Two of these pieces, welded together, form the hollow column under a small deck crane. Heights count from the foot flange's top, distances from the slewing axis. The head plate lies at 635 mm. A line tube, hoses and cables run inside, within 110 mm of the axis. The slewing motor, 150 mm in diameter, hangs outside behind the column, 252.5 mm from the axis. Its 10 mm cable leaves the column's side 195 mm up. The foot's bolts stand in rows 202 mm to port and starboard. At worst the crane puts a 20 kN m overturning moment on the column, in any direction. It stands painted in salt spray. With five cranes a year, ten are needed.

The motor limits the column: its case begins 177.5 mm from the axis. A column 340 mm square leaves 7.5 mm there, 32 mm to the foot's bolt centres, and ample room inside for the hoses.

Each half is a U, laser-cut from 5 mm S355 and folded twice with an inside radius of 12.5 mm. Two equal halves need only two straight seams, and one drawing. A single folded box could not be taken off the press brake's tool.

A window of 120 x 220 mm, from 45 to 265 mm up, lets the motor's cable out and a hand in. It lies in the middle of the face and has rounded corners. A 40 mm hole sits beside it. Bent across those faces, the column keeps a section modulus of about 450 cm³, so 20 kN m gives about 45 MPa. The steel yields at 355.

CAD program (CadQuery, mm):

```python
"""Pedestal half. Here z counts from the boat's keel: the foot flange's top lies at z = 1845."""

import cadquery as cq

GAP = 0.1  # fitting play of a seam
CASING_TOP = 1810
FOUNDATION_T = 20
PEDESTAL = 340
PEDESTAL_T = 5
PEDESTAL_TOP = 2480
PEDESTAL_Z, PEDESTAL_HOLE, PEDESTAL_HOLE_AT = CASING_TOP + FOUNDATION_T, 40, (105, 1990)
FLANGE_T = 15

PEDESTAL_FOOT = PEDESTAL_Z + FLANGE_T


def bent_block(width, depth, r):
    """A block from the seam towards +y, its two far upright edges rounded."""
    return (
        cq.Workplane("XY", origin=(0, GAP / 2, PEDESTAL_FOOT))
        .box(width, depth, PEDESTAL_TOP - PEDESTAL_FOOT, centered=(True, False, False))
        .edges("|Z and >Y")
        .fillet(r)
    )


def make_pedestal_half():
    half = PEDESTAL / 2
    bend_r = 2.5 * PEDESTAL_T
    depth = half - GAP / 2
    shell = bent_block(PEDESTAL, depth, bend_r + PEDESTAL_T).cut(
        bent_block(PEDESTAL - 2 * PEDESTAL_T, depth - PEDESTAL_T, bend_r)
    )
    window = (
        cq.Workplane("XZ")
        .center(0, (1890 + 2110) / 2)
        .rect(2 * 60, 2110 - 1890)
        .extrude(-half)
        .edges("|Y")
        .fillet(35)
    )
    hole = (
        cq.Workplane("XZ")
        .center(*PEDESTAL_HOLE_AT)
        .circle(PEDESTAL_HOLE / 2)
        .extrude(-half)
    )
    return shell.cut(window).cut(hole)


result = make_pedestal_half()
```
